The steel deck of a die cart is 20 mm thick and needs stiffening near both ends, between the last cross member and the end plate.

Requirements:
- Clear distance between cross member and end plate: 330 mm. The cross member is 250 mm deep under the deck and the end plate 206 mm.
- Three stiffeners at each end, at the middle and 265 mm to either side.
- One foot of a die, 150 mm square with 39 kN on it, may stand directly over a stiffener.
- A cable tray 60 mm wide is welded across the undersides of all three, its middle 230 mm from the end plate. Leads pass beneath them.
- Welded to deck, cross member and end plate, then painted.
- Quantity: 360 a year.

A plain upright bar is enough here: the span is short and the load comes straight down. I saw it from S235 flat, 20 x 160 mm, to 330 mm, so it fills the space between cross member and end plate and can be welded at both ends.

With the foot at mid-span and the ends taken as free to turn, bending is 39 kN x (330/4 - 150/8) mm = 2.5 kN m. The bar's section modulus is 20 x 160² / 6 = 85,000 mm³, which gives 29 MPa without any help from the deck.

The depth of 160 mm stays 46 mm above the end plate's lower edge, so leads can cross beneath and still lie behind that plate. The straight lower edge gives the cable tray a level seat on all three ribs. There are no holes or notches, so a square cut at each end is the only work.

CAD program (OpenSCAD, mm):

```openscad
// End rib.

$fn = 96;

DECK_L = 4000;
THICK = 20;
PLATE = 12;
LIP = 8;  // the deck stands proud of its edge members
END_Y = DECK_L / 2 - LIP;
INNER_Y = END_Y - PLATE;
BAY = 630;
STATIONS = [for (k = [0:5]) BAY * (k - 2.5)];
CROSS = [150, 250, 14, 28];  // hollow sections: width, depth, wall, corner
RIB_DEPTH = 160;
TRAY_Y = STATIONS[5] + CROSS[0] / 2;
END_BAY_L = INNER_Y - TRAY_Y;

module rib() {
    cube([THICK, RIB_DEPTH, END_BAY_L], center = true);
}

rib();
```
